- This is the swinging front half of a clamp that holds a front derailleur on a 28.6 mm steel seat tube.
- Datum: the tube's axis, level with the clamp bolt; x rearward, y outward, z up (mm).
- Hinge: a vertical 3.92 pin at (−0.8, 19.5), through a tongue 6.4 thick on the rear half. The tongue's end is rounded to 4.6 about the pin. The jaw must swing about 105° to let the tube in.
- Bolt: M5 along x at y = −22, drawn from the front through a washer 9 across.
- Rear half's lug: a flat tip at x = −0.4, from about y = −27.5 to −25. The lugs must stand apart on the tube, then meet at this tip as the bolt tightens.
- Load: 5 kN in the bolt. An estimated 2.2 kN of it goes into band and hinge, the rest into the tip.
- Weather: rain and road salt, under steady tension.
- 50,000 a year.

The lug is the hard part. It is a short beam between the band and the meeting tips, with the bolt hole where it bends most. At 4.6 mm thick I estimate 290 to 340 MPa there, which is too much for 6061-T6, so the jaw is forged in 7075-T73 with its grain along the band. That alloy pits in salt, so it is clear anodised and sealed after polishing.

The lug's face lies at x = −1, which leaves 0.6 mm to close at the tips. The washer sits in an 11 mm spot face with a 1 mm root radius, and the 5.5 mm hole lets the bolt tilt a little.

The band is 2.7 mm thick at the front, where it is also highest, and thickens toward lug and knuckle. The fork is 6.6 mm wide, 0.2 mm more than the tongue, between cheeks of 3.3 mm. Its floor clears the tongue by 0.4 mm when closed and stops the jaw when open.

The part in FreeCAD (millimetres):

```python
"""Jaw."""

import math

import FreeCAD as App
import Part
from FreeCAD import Vector

TUBE_D, RING_R = 28.6, 17  # seat for a standard 1 1/8 inch seat tube
DRAFT, EDGE_R = 3, 0.9  # of the forgings
JAW_FACE = -1
JAW_SEAT = -5.6
BOLT_Y, BOLT_HOLE, SPOT_D, SPOT_R = -22, 5.5, 11, 1
HINGE, HINGE_D, KNUCKLE_R = (-0.8, 19.5), 4, 4.6
FORK_H = 6.6
KNUCKLE_H = 13.2
TONGUE = [(8, 11, 0), (8, 24.7, 0), (-5.4, 24, 4.6), (-5.4, 14.9, 4.6), (2, 14.5, 6)]  # x, y of the hinge's tongue, which lets the tube pass
JAW_R, KNUCKLE_BACK_R = 19, 4.7  # the band thickens toward lug and knuckle
JAW_HALF = [(BOLT_Y - 6.2, 6.2, 6.1), (-15, 6.2, 15), (0, 10.6, 8), (11.5, 7, 12), (26, 7, 0)]  # y, z at the knuckle's tip
FORK_X, JAW_BLENDS = TONGUE[2][0] - 0.4, (4, 14)  # floor of the fork; radii from ring to lug and knuckle
JAW_BACK = HINGE[0] + KNUCKLE_R + 0.5


def rounded(corners, x, inset=0):
    """The wire at x through the counterclockwise corners (y, z, radius), moved inward by inset."""
    points = [Vector(x, y, z) for y, z, _ in corners]
    bends = []
    for i, (_, _, r) in enumerate(corners):
        p = points[i]
        a = (points[i - 1] - p).normalize()
        b = (points[(i + 1) % len(points)] - p).normalize()
        middle, half = (a + b).normalize(), a.getAngle(b) / 2
        side = 1 if b.cross(a).x > 0 else -1  # -1 at a hollow corner
        p = p + middle * (side * inset / math.sin(half))
        r = r - side * inset if r else 0
        start = p + a * (r / math.tan(half))
        top = p + middle * (r / math.sin(half) - r)
        end = p + b * (r / math.tan(half))
        bends.append((r, start, top, end))

    edges = []
    for i, (r, start, top, end) in enumerate(bends):
        if r:
            edges.append(Part.Arc(start, top, end).toShape())
        following = bends[(i + 1) % len(bends)][1]
        edges.append(Part.LineSegment(end, following).toShape())
    return Part.Wire(edges)


def drafted(corners, x, depth, angle=DRAFT):
    """The profile at x, carried forward by depth with the die's draft."""
    inset = depth * math.tan(math.radians(angle))
    return Part.makeLoft([rounded(corners, x), rounded(corners, x - depth, inset)], True, True)


def short_arc(centre, start, end):
    """The shorter arc about centre from start to end."""
    a, b = start - centre, end - centre
    return Part.Arc(start, centre + (a + b).normalize() * a.Length, end).toShape()


def jaw_plan():
    """The outline of the jaw from above: lug, ring and knuckle, blended into each other."""
    ring, knuckle = Vector(JAW_R - RING_R, 0, 0), Vector(HINGE[0], HINGE[1], 0)
    lug_r, knuckle_r = JAW_BLENDS

    # centre of the blend from lug to ring
    x = JAW_SEAT - lug_r
    lug_blend = Vector(x, -math.sqrt((JAW_R + lug_r) ** 2 - (ring.x - x) ** 2), 0)

    # centre of the blend from ring to knuckle
    to_ring, to_knuckle = JAW_R + knuckle_r, KNUCKLE_R + knuckle_r
    distance = (knuckle - ring).Length
    u = (knuckle - ring).normalize()
    along = (to_ring**2 - to_knuckle**2 + distance**2) / (2 * distance)
    knuckle_blend = ring + u * along + Vector(-u.y, u.x, 0) * math.sqrt(to_ring**2 - along**2)

    lug_end = Vector(JAW_SEAT, lug_blend.y, 0)
    ring_start = ring + (lug_blend - ring).normalize() * JAW_R
    ring_end = ring + (knuckle_blend - ring).normalize() * JAW_R
    knuckle_start = knuckle + (knuckle_blend - knuckle).normalize() * KNUCKLE_R
    knuckle_end = knuckle + Vector(0, KNUCKLE_R, 0)
    straight = Part.makePolygon(
        [knuckle_end, Vector(20, HINGE[1] + KNUCKLE_R, 0), Vector(20, -30, 0), Vector(JAW_SEAT, -30, 0), lug_end]
    )
    return Part.Face(
        Part.Wire(
            straight.Edges
            + [
                short_arc(lug_blend, lug_end, ring_start),
                short_arc(ring, ring_start, ring_end),
                short_arc(knuckle_blend, ring_end, knuckle_start),
                short_arc(knuckle, knuckle_start, knuckle_end),
            ]
        )
    )


def on_rim(edge):
    """Whether the edge runs round the outside of the jaw."""
    c = edge.CenterOfMass
    across = abs(c.z) < 1 and c.y > BOLT_Y - 5
    at_back = max(v.X for v in edge.Vertexes) > JAW_BACK - 0.1
    return not across and (not at_back or c.y > HINGE[1] + KNUCKLE_R - 0.1)


def forged_jaw():
    """The front half of the clamp: a band that is widest at the front, between a lug and a knuckle."""
    profile = JAW_HALF[::-1] + [(y, -z, r) for y, z, r in JAW_HALF]
    plan = jaw_plan()
    plan.translate(Vector(0, 0, -12))
    jaw = drafted(profile, JAW_BACK, 22).common(plan.extrude(Vector(0, 0, 24)))
    jaw = jaw.makeFillet(EDGE_R, [e for e in jaw.Edges if on_rim(e)])

    # split face and back of the knuckle
    back = Part.makeBox(20, 60, 24, Vector(JAW_FACE, -30, -12)).cut(
        Part.makeCylinder(KNUCKLE_BACK_R, 30, Vector(HINGE[0], HINGE[1], 15), Vector(0, 0, -1))
    )
    # the washer's seat, with a round root
    seat = Part.makeCone(SPOT_D / 2, SPOT_D / 2 + 0.6, 7, Vector(JAW_SEAT, BOLT_Y, 0), Vector(-1, 0, 0))
    root = max(seat.Edges, key=lambda e: e.CenterOfMass.x)
    seat = seat.makeFillet(SPOT_R, [root])
    return jaw.cut(back).cut(seat)


jaw = forged_jaw().cut(Part.makeCylinder(TUBE_D / 2, 30, Vector(0, 0, -15)))
for z, height in ((0, FORK_H), (KNUCKLE_H / 2 + 1, 2), (-KNUCKLE_H / 2 - 1, 2)):  # fork and knuckle faces
    jaw = jaw.cut(Part.makeBox(12, 14, height, Vector(FORK_X, HINGE[1] - 7, z - height / 2)))
jaw = jaw.cut(Part.makeCylinder(HINGE_D / 2, 20, Vector(HINGE[0], HINGE[1], -10)))
jaw = jaw.cut(Part.makeCylinder(BOLT_HOLE / 2, 12, Vector(JAW_SEAT - 6, BOLT_Y, 0), Vector(1, 0, 0)))

result = jaw
Part.show(result)
```
